The cover over a robot's base motor is taken off for service and must keep out water jets and paint mist (IP65) when it is back on. The joint between cover and turret needs a seal.

Datum: the turret's upright axis, y forward.

- Joint face: flat, 160 wide, from y −162 to y +46. The rear end is an arc of 162 mm radius about the axis; corners are rounded 16 mm.
- The turret's rim is about 15 mm wide. The cover's wall is 4.5 mm, with a thicker boss at each screw.
- Six M5 screws: at x ±37.3, y −149.4; x ±72, y −48; x ±44, y 37.
- Closed gap between the faces: 0.8 mm.
- Touches grease and water-borne paint.
- It must not show outside the joint.
- 400 a year, plus spares.

A flat ring cut from 1 mm NBR sheet suits this flat joint. NBR stands grease and water. A moulded seal would need a tool and a groove in the casting.

- **Thickness:** 1 mm squeezed to 0.8 mm, which is 20%.
- **Outside:** the joint's outline, set in by 2 mm. Rubber keeps its volume, so what is squeezed spreads by a quarter of its width: about 0.3 mm each way under the cover's wall, and up to 1.8 mm each way at the screw pads, which are 13 to 14 mm wide. The edge stays hidden at both. Set in by only 0.3 mm, it would show by about 0.2 mm along the sides, and by some 1.5 mm at the screw pads.
- **Width:** 5 mm along the sides. The outer 2.5 mm is squeezed under the cover's 4.5 mm wall. The rest is to spare for placing, and stays on the turret's 15 mm rim.
- **At the screws:** the ring widens inward to a rounded pad, 7 mm from the screw's centre, that follows the cover's bosses. The holes are 5.5 mm, so about 4 mm of rubber remains between each hole and the inside. Water that creeps down a screw still meets a closed seal.
- **One piece:** there are no joints to leak, and the screws hold it in place while the cover goes on.

The part in build123d (millimetres):

```python
"""Turret cover gasket."""

import math
from dataclasses import dataclass
from build123d import *

PEDESTAL_H = 400
J2_FORWARD, J2_HEIGHT = 170, 450
LINK_LENGTH = 620
FOREARM_OFFSET, FOREARM_LENGTH = 140, 700
LINK_LEAN = 21
FOREARM_DIP = 12
STOCK = 3  # on cast faces that are machined
GASKET_T = 1
PITCH = {3: 0.5, 4: 0.7, 5: 0.8, 6: 1, 8: 1.25, 10: 1.5, 12: 1.75, 16: 2}
CLEARANCE = {3: 3.4, 4: 4.5, 5: 5.5, 6: 6.6, 8: 9, 10: 11, 12: 14, 16: 18}
HEAD_D = {3: 5.5, 4: 7, 5: 8.5, 6: 10, 8: 13, 10: 16, 12: 18}
DRILL_POINT = 140
BASE_AT = Pos(0, 0, PEDESTAL_H)
LINK_AT = BASE_AT * Pos(0, J2_FORWARD, J2_HEIGHT) * Rot(LINK_LEAN, 0, 0)
ELBOW_AT = LINK_AT * Pos(0, 0, LINK_LENGTH) * Rot(-LINK_LEAN - FOREARM_DIP, 0, 0)
FOREARM_AT = ELBOW_AT * Pos(0, 0, FOREARM_OFFSET)
WRIST_AT = FOREARM_AT * Pos(0, FOREARM_LENGTH, 0)
WAY = {"+X": (1, 0, 0), "-X": (-1, 0, 0), "+Y": (0, 1, 0), "-Y": (0, -1, 0), "+Z": (0, 0, 1), "-Z": (0, 0, -1)}
PLANE = {"X": Plane.YZ, "Y": Plane.XZ, "Z": Plane.XY}


def sign(side):
    return 1 if side[0] == "+" else -1


def spot(side, level, a=0, b=0):
    return {"X": (level, a, b), "Y": (a, level, b), "Z": (a, b, level)}[side[-1]]


def place(side, level, a=0, b=0):
    """A place whose z looks to that side."""
    return Plane(spot(side, level, a, b), x_dir=(0, 1, 0) if side[1] == "X" else (1, 0, 0), z_dir=WAY[side]).location


def polar(r, angle, centre=(0, 0)):
    return (centre[0] + r * math.cos(math.radians(angle)), centre[1] + r * math.sin(math.radians(angle)))


def around(r, centre=(0, 0)):
    return (centre[0] - r, centre[1] - r, centre[0] + r, centre[1] + r)


def polygon(*points):
    """Corners (a, b), or (a, b, radius) where they are rounded."""
    with BuildSketch() as sketch:
        with BuildLine():
            Polyline(*[p[:2] for p in points], close=True)
        make_face()
        for a, b, r in (p for p in points if len(p) > 2 and p[2]):
            fillet(sketch.vertices().sort_by_distance((a, b, 0))[0], r)
    return sketch.sketch


def oblong(a0, b0, a1, b1, r=0):
    return polygon((a0, b0, r), (a1, b0, r), (a1, b1, r), (a0, b1, r))


def disc(r, centre=(0, 0)):
    with BuildSketch() as sketch:
        with Locations(centre):
            Circle(r)
    return sketch.sketch


def slot(start, end, width):
    with BuildSketch() as sketch:
        SlotCenterPoint(((start[0] + end[0]) / 2, (start[1] + end[1]) / 2), end, width)
    return sketch.sketch


def prism(outline, axis, start, end, draft=0, edge=0):
    """The outline, laid at the level start and run to end. It leans in by draft, and edge rounds its far end."""
    way = Vector(spot(axis, math.copysign(1, end - start)))
    face = (PLANE[axis].location * outline.face()).moved(Pos(spot(axis, start)))
    with BuildPart() as body:
        extrude(face if face.normal_at().dot(way) > 0 else -face, abs(end - start), dir=way, taper=draft)
        if edge:
            fillet(max(body.faces(), key=lambda f: f.center().dot(way)).edges(), edge)
    return body.part


def spun(axis, profile, centre=(0, 0)):
    """A round body from its half section: points (radius, level) or (radius, level, corner radius)."""
    origin = spot(axis, 0, *centre)
    radial = Vector((0, 0, -1) if axis != "Z" else (0, 1, 0))
    section = Plane(origin, x_dir=radial, z_dir=radial.cross(Vector(spot(axis, 1)))).location * polygon(*profile).face()
    with BuildPart() as body:
        revolve(section, Axis(origin, spot(axis, 1)))
    return body.part


@dataclass
class Flat:
    """A milled face: all metal over the level goes, inside the box. A walled one ends at metal, and has round corners."""
    name: str
    side: str
    level: float
    box: tuple
    stock: float = STOCK + 3
    walled: bool = False
    corner = 10

    def cutters(self):
        return [prism(oblong(*self.box, self.corner if self.walled else 0), self.side[1], self.level, self.level + sign(self.side) * self.stock)]


@dataclass
class Holes:
    """Holes from the level top, depth deep: "drill", "sink" (flat floor), "ream" or "tap" (d is the thread)."""
    name: str
    side: str
    top: float
    at: list
    d: float
    depth: float
    kind: str = "drill"
    through: bool = False
    fine: float = 0
    tip: float = DRILL_POINT

    @property
    def pitch(self):
        return self.fine or PITCH[self.d]

    @property
    def drill_d(self):
        return round((self.d - self.pitch) * 10 + 0.01) / 10 if self.kind == "tap" else self.d - 0.2 if self.kind == "ream" else self.d

    @property
    def full_depth(self):
        """How deep the last tool cuts its full size."""
        return self.depth + self.through * (2.2 * self.pitch if self.kind == "tap" else 1)

    @property
    def drill_depth(self):
        return self.full_depth + (2 * self.pitch if self.kind == "tap" else 0.5 if self.kind == "ream" else 0)

    @property
    def point(self):
        return 0 if self.kind == "sink" else self.drill_d / 2 / math.tan(math.radians(self.tip / 2))

    def cutters(self):
        section = [(0, 0), (self.d / 2, 0), (self.d / 2, self.full_depth), (self.drill_d / 2, self.full_depth), (self.drill_d / 2, self.drill_depth), (0, self.drill_depth + self.point)]
        section = [(r, self.top - sign(self.side) * h) for r, h in dict.fromkeys(section)]
        hole = spun(self.side[1], section)
        return [hole.moved(Pos(spot(self.side, 0, *p))) for p in self.at]


def machine(features):
    """Cuts the features from the part that is being built."""
    for feature in features:
        add(feature.cutters(), mode=Mode.SUBTRACT)


def screw_holes(name, side, top, at, thread, depth):
    return Holes(name, side, top, at, CLEARANCE[thread], depth, through=True)


SLAB_HALF = 80
SLAB_R = 162
SEAM_Z = 353
SEAM_FRONT = 46
J2_AT = (J2_FORWARD, J2_HEIGHT)
J2_BARREL_R = 84
J2_MOUTH_X = -83
TURRET_COVER_SCREWS = [(*polar(154, -90 + a), -90 + a) for a in (-14, 14)] + [(s * 72, y, 90 - 90 * s) for s in (1, -1) for y in (-48,)] + [(s * 44, SEAM_FRONT - 9, 90) for s in (1, -1)]
J2_COVER_SCREWS = [(*polar(77.5, a), a) for a in (0, 90, 180, 270)]


def slab_plan(less=0, front=None):
    """The turret from above: a slab with round ends, cut off at front."""
    with BuildSketch() as plan:
        Circle(SLAB_R - less)
        add(oblong(less - SLAB_HALF, -SLAB_R - 1, SLAB_HALF - less, SLAB_R + 1 if front is None else front - less), mode=Mode.INTERSECT)
        fillet(plan.vertices(), max(16 - less, 6))
    return plan.sketch


@dataclass
class Cover:
    outline: object  # a function of the inset
    height: float
    edge: float
    screws: list  # x, y, and the way its groove opens
    thread: int
    ledge: float
    wall: float = 4
    draft: float = 2
    stock = 2

    @property
    def points(self):
        return [p[:2] for p in self.screws]

    def grooves(self, wider=0):
        return [slot((x, y), polar(24, way, (x, y)), HEAD_D[self.thread] + 2.5 + 2 * wider) for x, y, way in self.screws]

    def cuts(self):
        box = self.outline(-8).bounding_box()
        return [Flat("Rim", "-Z", 0, (box.min.X, box.min.Y, box.max.X, box.max.Y), self.stock), screw_holes("Screw holes", "-Z", 0, self.points, self.thread, self.ledge)]

    def body(self, less=0):
        return prism(self.outline(less), "Z", -self.stock, self.height - less, self.draft, max(self.edge - less, 2))

    def room(self, hood=None):
        with BuildPart() as room:
            add((hood or self.body)(self.wall))
            for boss in self.grooves(self.wall):
                add(prism(boss, "Z", -self.stock - 1, self.height + 10, -1.6), mode=Mode.SUBTRACT)
        return room.part

    def outside(self, hood=None):
        with BuildPart() as outside:
            add((hood or self.body)(0))
            for groove in self.grooves():
                add(prism(groove, "Z", self.ledge, self.height + 10, -1.2), mode=Mode.SUBTRACT)
        return outside.part

    def casting(self, hood=None):
        """hood gives the body for an inset; without it, the cover is a plain drafted cap."""
        with BuildPart() as cover:
            add(self.outside(hood))
            add(self.room(hood), mode=Mode.SUBTRACT)
        return cover.part

    def gasket(self, width=7):
        with BuildSketch() as sheet:
            add(self.outline(2))  # room for the squeezed rubber to spread inside the joint
            with BuildSketch(mode=Mode.PRIVATE) as opening:
                add(self.outline(width))
                for boss in self.grooves(1.5):
                    add(boss, mode=Mode.SUBTRACT)
            add(opening.sketch, mode=Mode.SUBTRACT)
            with Locations(self.points):
                Circle(CLEARANCE[self.thread] / 2, mode=Mode.SUBTRACT)
        return sheet.sketch


TURRET_COVER = Cover(lambda less: slab_plan(less, SEAM_FRONT), 140, 0, TURRET_COVER_SCREWS, 5, 14, 4.5)
J2_COVER = Cover(lambda less: disc(J2_BARREL_R - less), 79, 14, J2_COVER_SCREWS, 5, 14, draft=6)
J3_BARREL_R = 75
J3_MOUTH_X = -66
J3_COVER = Cover(lambda less: disc(J3_BARREL_R - less), 48, 14, [(*polar(67, a), a) for a in (0, 90, 180, 270)], 5, 14)
BOX_SIDE, BOX_CORNER = 60, 16  # of the elbow box, from the forearm's axis
ELBOW_COVER = Cover(lambda less: oblong(*around(BOX_SIDE - 1 - less), BOX_CORNER + 2 - less), 26, 9, [(*polar(67, a), a) for a in (45, 135, 225, 315)], 4, 10)
ELBOW_REAR = -96
WRIST_SHOULDER, WRIST_NECK, WRIST_HEIGHTS, WRIST_TIP_R = -192, -70, (53, 45), 50
CHEEK_X = 46
WRIST_COVER_SCREWS = [(-182, 41, 90), (-182, -41, 270), (-60, 38, 90), (-60, -38, 270), (43.5, 0, 0)]
WRIST_SIDE = {"J5": "-X", "J6": "+X"}


def wrist_outline(less=0, rear=WRIST_SHOULDER):
    high, low = (h - less for h in WRIST_HEIGHTS)
    with BuildSketch() as outline:
        Circle(WRIST_TIP_R - less)
        add(polygon((rear + less, -high, 14 - less / 2), (-135, -high, 150), (WRIST_NECK, -low, 150), (0, -low), (0, low), (WRIST_NECK, low, 150), (-135, high, 150), (rear + less, high, 14 - less / 2)))
        fillet(outline.vertices().filter_by_position(Axis.X, -30, -5), 60 + less)
    return outline.sketch


WRIST_COVER = Cover(lambda less: wrist_outline(less + 0.5, WRIST_SHOULDER + 1), 19, 7, WRIST_COVER_SCREWS, 4, 9, 3.5)
SHOULDER_AT = BASE_AT * Pos(0, *J2_AT)
COVERS = {  # name: its sizes, the face it closes, its body
    "Turret cover": (TURRET_COVER, [BASE_AT * Pos(0, 0, SEAM_Z)], "turret"),
    "J2 motor cover": (J2_COVER, [SHOULDER_AT * place("-X", J2_MOUTH_X)], "turret"),
    "J3 motor cover": (J3_COVER, [ELBOW_AT * place("-X", J3_MOUTH_X)], "elbow"),
    "Elbow cover": (ELBOW_COVER, [FOREARM_AT * place("-Y", ELBOW_REAR)], "elbow"),
    "Wrist cover": (WRIST_COVER, [WRIST_AT * place(side, sign(side) * CHEEK_X) for side in WRIST_SIDE.values()], "forearm"),
}
cover = COVERS['Turret cover'][0]
blank = cover.gasket()
thickness = GASKET_T
cuts = ()

with BuildPart() as sheet:
    extrude(blank, thickness, dir=(0, 0, 1))
    machine(cuts)

result = sheet.part
```
